This piece closes the rear of an electric cylinder and holds its ball screw. Its datum is the face against the belt case, positive toward the barrel. Two 12 x 32 x 10 mm bearings lie from −4 to 16 mm; an M35 x 1 ring, 8 mm long, holds them from behind, and a 20 x 26 x 4 mm seal follows in front. The case has a 42 mm bore, 12 mm deep, and M5 screws at (±24, ±11). The barrel starts at 21 mm; it is 64 mm square with a 50 mm bore and M8 threads on a 46.5 mm square. A buffer ring, 41 mm across with a snap-in foot, stands from 23 to 45 mm. The 49 mm plate that strikes it must meet metal at 40 mm. Bearing thrust may reach 19.5 kN in a crash. The bearings are greased in service. Quantity: 360 a year.

Everything here turns on one axis, so the block is turned from 6061, with bearing seat, thread and rear pilot in one chucking. It is then milled to 64 mm square.

The bearings sit in a 32 mm bore against a shoulder that narrows to the seal's 26 mm seat. With the chamfers and the grease way's cut, the bearing's ring covers about 195 mm² of it, so 19.5 kN presses with 100 MPa, below the alloy's yield of about 275. A backward push goes into the holding ring's thread.

The front spigot, 49.88 mm across, carries an O-ring. It runs on as a rim that ends at 40 mm and is itself the metal stop. The rim's 45 mm bore leaves the 41 mm buffer 2 mm all round to bulge, and a 3 mm recess with an undercut holds the buffer's foot.

M8 heads are sunk in the rear face. An M6 nipple feeds a 3 mm grease way, which cuts through the bearings' shoulder and opens into the 1 mm gap between the front bearing and the seal, so the bearing's ring needs no grease hole.

CAD program (CadQuery, mm):

```python
"""Rear block. Its spigot runs on as a rim round the buffer: the rigid stop of the way in."""

import cadquery as cq

PITCH = {3: 0.5, 4: 0.7, 5: 0.8, 6: 1.0, 8: 1.25, 10: 1.5, 16: 2.0}
CLEAR = {3: 3.4, 4: 4.5, 5: 5.5, 6: 6.6, 8: 9.0, 10: 11.0}
TAP_DRILL = {3: 2.5, 4: 3.3, 5: 4.2, 6: 5.0, 8: 6.8, 10: 8.5, 16: 14.0}
COUNTERBORE = {4: 8.0, 5: 9.0, 6: 11.0, 8: 14.0}
SINK = 0.5  # a head lies this far under the face
LEAD_IN = 0.5
SLIP = 0.06  # off a spigot
FORK_L = 77
FOOT_T = 9
FOOT_SLOT = 2
BACK_T = 10
CASE_H = 32
BLOCK_L = 21
Z_BACK = FORK_L + FOOT_T - FOOT_SLOT
Z_CASE = Z_BACK + BACK_T
Z_BLOCK = Z_CASE + CASE_H
Z_BARREL = Z_BLOCK + BLOCK_L
BARREL_W = 64
BARREL_R = 5
BORE = 50
TIE_PITCH = 46.5
SPIGOT_L = 5
O_GROOVE_D = 47.6
O_GROOVE_W = 2
O_GROOVE_AT = 1
NIPPLE_M = 6
NIPPLE_TAP = 6
GREASE_D = 3
REAR_NIPPLE = 16
THRUST_OD = 32
THRUST_W = 10
THRUST_AT = -4
PILOT_D = 42
PILOT_L = 12
RETAINER_M = 35
SCREW_SEAL_OD = 26
SCREW_SEAL_W = 4
SEAL_LEDGE_D = 22
GREASE_GAP = 1
CASE_SCREWS, CASE_TAP = [(x * 24, y * 11) for x in (1, -1) for y in (1, -1)], 12
SQUEEZE = 5  # from the first touch to the metal
STOP_SEAT = 3
BARB_W = 1.5
REAR_STOP_D = 41
REAR_STOP_L = 22
RIM_BORE = 45
Z_REAR_STOP = Z_BARREL + SPIGOT_L - STOP_SEAT
Z_STRIKE = Z_REAR_STOP + REAR_STOP_L  # with the rod right in


def drill_depth(m, depth):
    """How far the tap drill goes for a blind thread."""
    return depth + 3 * PITCH[m]


def tapped(places, m, depth):
    """A blind thread down from the current places."""
    return places.cboreHole(TAP_DRILL[m], m, depth, drill_depth(m, depth))


def counterbored(places, m, depth):
    """A hole for a socket cap screw whose head lies under the face."""
    return places.cboreHole(CLEAR[m], COUNTERBORE[m], m + SINK, depth)


def facing(x, y, z, way):
    """A workplane on a face whose outside lies that way."""
    return cq.Workplane(cq.Plane(origin=(x, y, z), xDir=(1, 0, 0), normal=way))


DOWN = (0, 0, -1)
BACK = (0, 1, 0)
BLOCK_BLANK_D = 88
SPIGOT_D = BORE - 2 * SLIP


def spigot(z, way, length=SPIGOT_L):
    """A cap's spigot with its O-ring groove, from its end to the face at z."""
    steps = [(SPIGOT_D - 1, length), (SPIGOT_D, length - LEAD_IN), (SPIGOT_D, O_GROOVE_AT + O_GROOVE_W), (O_GROOVE_D, O_GROOVE_AT + O_GROOVE_W), (O_GROOVE_D, O_GROOVE_AT), (SPIGOT_D, O_GROOVE_AT), (SPIGOT_D, 0), (BLOCK_BLANK_D, 0)]
    return [(d, z + way * rise) for d, rise in steps]


def stop_seat(d, z, way):
    """The recess for a stop ring, from its mouth at z down to its undercut floor."""
    steps = [(d + 1, 0), (d, LEAD_IN), (d, STOP_SEAT - BARB_W), (d + 1, STOP_SEAT - BARB_W), (d + 1, STOP_SEAT)]
    return [(size, z + way * depth) for size, depth in steps]


THRUST_TOP, REAR_TOP = THRUST_AT + 2 * THRUST_W, BLOCK_L + SPIGOT_L
SEAL_TOP = THRUST_TOP + GREASE_GAP + SCREW_SEAL_W
REAR_PILOT = [(PILOT_D - SLIP - 1, -PILOT_L), (PILOT_D - SLIP, LEAD_IN - PILOT_L), (PILOT_D - SLIP, 0), (BLOCK_BLANK_D, 0)]
REAR_INSIDE = [(RETAINER_M, -PILOT_L), (RETAINER_M, THRUST_AT - 2.5), (RETAINER_M + 0.4, THRUST_AT - 2.5), (RETAINER_M + 0.4, THRUST_AT + 0.5), (THRUST_OD + 1, THRUST_AT + 0.5), (THRUST_OD, THRUST_AT + 1), (THRUST_OD, THRUST_TOP),
               (SCREW_SEAL_OD + 1, THRUST_TOP), (SCREW_SEAL_OD, THRUST_TOP + LEAD_IN), (SCREW_SEAL_OD, SEAL_TOP), (SEAL_LEDGE_D, SEAL_TOP), (SEAL_LEDGE_D, REAR_TOP - STOP_SEAT)]
RIM_TOP = Z_STRIKE - SQUEEZE - Z_BLOCK
REAR_SPIGOT = spigot(BLOCK_L, 1, RIM_TOP - BLOCK_L)
REAR_STOP_RECESS = [(RIM_BORE + 0.6, RIM_TOP), (RIM_BORE, RIM_TOP - 0.3), (RIM_BORE, REAR_TOP), *stop_seat(REAR_STOP_D, REAR_TOP, -1)]

profile = [*REAR_SPIGOT, *REAR_PILOT[::-1], *REAR_INSIDE, *REAR_STOP_RECESS[::-1]]
barrel = cq.Workplane("XY").box(BARREL_W, BARREL_W, 2 * RIM_TOP).edges("|Z").fillet(BARREL_R)
block = (
    cq.Workplane("XZ")
    .polyline([(d / 2, z) for d, z in profile])
    .close()
    .revolve(360, (0, 0, 0), (0, 1, 0))
    .intersect(barrel)
)

front = facing(0, 0, 0, DOWN)
block = counterbored(block.copyWorkplane(front).rarray(TIE_PITCH, TIE_PITCH, 2, 2), 8, BLOCK_L)
block = tapped(block.copyWorkplane(front).pushPoints(CASE_SCREWS), 5, CASE_TAP)

nipple = facing(0, BARREL_W / 2, REAR_NIPPLE, BACK)
block = tapped(block.copyWorkplane(nipple).pushPoints([(0, 0)]), NIPPLE_M, NIPPLE_TAP)
block = block.copyWorkplane(nipple).pushPoints([(0, 0)]).hole(GREASE_D, BARREL_W / 2)

result = block
```
